A spring-applied brake needs the moving plate between its magnet and its friction disc. Datum: the face toward the disc, z = 0.

- Disc: lining from 82 to 112 across.
- Magnet: poles from 64 to 84 and from 110 to 138 across. The plate must travel 0.2 mm, set by spacers 13 long over a disc 7 thick.
- Springs: eight of 145 N, 9.6 across, on a 124 circle at 22.5° and every 45° on.
- Guides: four fixed spacers 10 across on that circle, at 0°, 90°, 180° and 270°. They take this face's torque, 20 N m; the plate may turn 0.6° at most.
- Four M5 screws, heads 8.5 across, at 45° between them, must go in and out past the fitted plate.
- Hub turning inside: 66 across at z = 0, narrowing away from it.
- Dry, up to 110 °C; 2,500 a year.

Thickness comes straight from the stack: 13 - 7 - 0.2 = 5.8 mm, held to ±0.02 because any error goes into the air gap. The plate must be magnetic and flat, so it is S235, cut by laser, ground on both faces and phosphated against rust.

It is 138 across to cover the outer pole. The 68 bore clears the hub by 1 mm.

Eight equal notches, 10.6 wide, are cut in from the rim. Four slide on the spacers, with 0.6 / 62 rad = 0.55 degree of play; the other four let the mounting screws and their heads pass, so the brake can be finished and tested before it is fitted. The notches end at a radius of 56.7, just outside the lining, which therefore runs on an unbroken face. The springs press on the lobes between them.

CAD program (FreeCAD, mm):

```python
"""Brake armature."""

import math
import FreeCAD as App
import Part
from FreeCAD import Vector


def ring_of(count, d, start=0):
    turns = [math.radians(start + 360 * k / count) for k in range(count)]
    return [(d / 2 * math.cos(a), d / 2 * math.sin(a)) for a in turns]


BRAKE_D = 138
BRAKE_PCD = 124
BRAKE_SCREWS = ring_of(4, BRAKE_PCD, 45)
SPACERS = ring_of(4, BRAKE_PCD)
SPACER_D = 10
NOTCH_PLAY = 0.6
ARMATURE_T = 5.8
ARMATURE_BORE = 68


def make_armature():
    """Four notches slide on the spacers and take the torque; four more pass the screws that hold the finished brake."""
    disc = Part.makeCylinder(BRAKE_D / 2, ARMATURE_T)

    # One notch on +x, round at the pitch circle and open at the rim
    x = BRAKE_PCD / 2
    r = (SPACER_D + NOTCH_PLAY) / 2
    end = Part.Arc(Vector(x, r, 0), Vector(x - r, 0, 0), Vector(x, -r, 0)).toShape()
    sides = Part.makePolygon([
        Vector(x, -r, 0),
        Vector(x + 20, -r, 0),
        Vector(x + 20, r, 0),
        Vector(x, r, 0),
    ])
    notch = Part.Face(Part.Wire([end] + sides.Edges)).extrude(Vector(0, 0, ARMATURE_T))

    count = len(SPACERS) + len(BRAKE_SCREWS)
    notches = [notch.rotated(Vector(0, 0, 0), Vector(0, 0, 1), 360 * k / count) for k in range(count)]
    body = disc.cut(notches)

    # Upright edges where the notches meet the rim
    corners = [e for e in body.Edges
               if math.hypot(e.CenterOfMass.x, e.CenterOfMass.y) > BRAKE_D / 2 - 0.1]
    body = body.makeFillet(1, corners)

    return body.cut(Part.makeCylinder(ARMATURE_BORE / 2, ARMATURE_T))


armature = make_armature()

result = armature
Part.show(result)
```
